- Hot frying oil leaves a wheeled filter pan through this part when the pan is pushed home. A pump draws it out.
- Datum: outer face of the pan's 1.2 mm stainless back, which has a 16.3 mm hole; z points out of the pan.
- Inside, a filter leaf slides over it with a 16.2 mm bore from z = -6 to -46 mm. A 6 mm screw tip at z = -18 mm must keep the leaf on.
- Outside, a floating socket with a 16.2 mm bore begins at z = 11.8 mm and is 44 mm deep. A flared nut round its mouth starts at z = 4.8 mm.
- Both joints seal with two O-rings each, 13 x 2 mm, in FKM.
- A 10 mm press-in check valve, 14 mm long, goes in at the inner end.
- Oil at up to 175 °C; plugged in daily.
- 100 a year.

Two sliding seals and a weld share one axis, so I turn the nozzle in one piece from 304 bar, which welds to the pan.

The body is 16 mm across and runs from z = -44 to 33 mm. It stops 2 mm short of the leaf's bore end and enters the socket by 21 mm. A 24 x 4 mm collar sits against the pan's back for the weld and ends 0.8 mm before the nut.

Ring grooves lie at -38, -32, 21 and 27 mm. With a 13 mm root in a 16.2 mm bore, each 2 mm cord has 1.6 mm of room and is squeezed by 20%. The 2.7 mm width leaves space for it to swell.

A fifth groove at -18 mm, 7 mm wide, takes the screw's tip, so the leaf cannot slide off.

With the plain 16.2 mm bore that the leaf has now, its joint will not stay tight. Its two rings are 17 mm across when free, and on their way in they are squeezed past the screw's threaded hole, whose edge cuts them. Rings on the mouth's side of the hole would not pass it, but unfiltered oil would then leak in along the screw's thread. So I keep them beyond the hole, and ask the leaf's designer to open its bore to 17.5 mm from its mouth to z = -24 mm, with a smooth 20° lead-in down to 16.2 mm, and to round the hole's inner edge by 0.5 mm. The rings then pass the hole unsqueezed, with 0.25 mm of room all round, and the round edge spares them if the leaf sags on its way. The lead-in ends at z = -25.8 mm, nearly 5 mm before the first ring's groove, so both rings seal in the 16.2 mm bore. The joint depends on this, and the leaf still lacks it: a leaf with a plain bore must not be fitted.

The bore is reamed to 10 mm right through for the check valve. It leaves 1.5 mm of wall under the ring grooves. Both ends have 1.5 mm chamfers to find their bores.

The part in CadQuery (millimetres):

```python
"""Oil nozzle."""

import cadquery as cq

d, bore = 16, 10
tail, nose = -44, 33
rings, groove = (-38, -32, 21, 27), (13, 2.7)
latch, latch_groove = -18, (13.6, 7)
collar, thick = 24, 4

NOZZLE_GROOVES = [*((z, groove) for z in rings), (latch, latch_groove)]

nozzle = (
    cq.Workplane("XY", origin=(0, 0, tail))
    .circle(d / 2)
    .extrude(nose - tail)
    .faces("<Z or >Z")
    .chamfer(1.5)
)
nozzle = nozzle.union(cq.Workplane("XY").circle(collar / 2).extrude(thick))
nozzle = nozzle.cut(
    cq.Workplane("XY", origin=(0, 0, tail)).circle(bore / 2).extrude(nose - tail)
)

for z, (root, wide) in NOZZLE_GROOVES:
    nozzle = nozzle.cut(
        cq.Workplane("XY", origin=(0, 0, z - wide / 2))
        .circle((d + 1) / 2)
        .circle(root / 2)
        .extrude(wide)
    )

result = nozzle
```
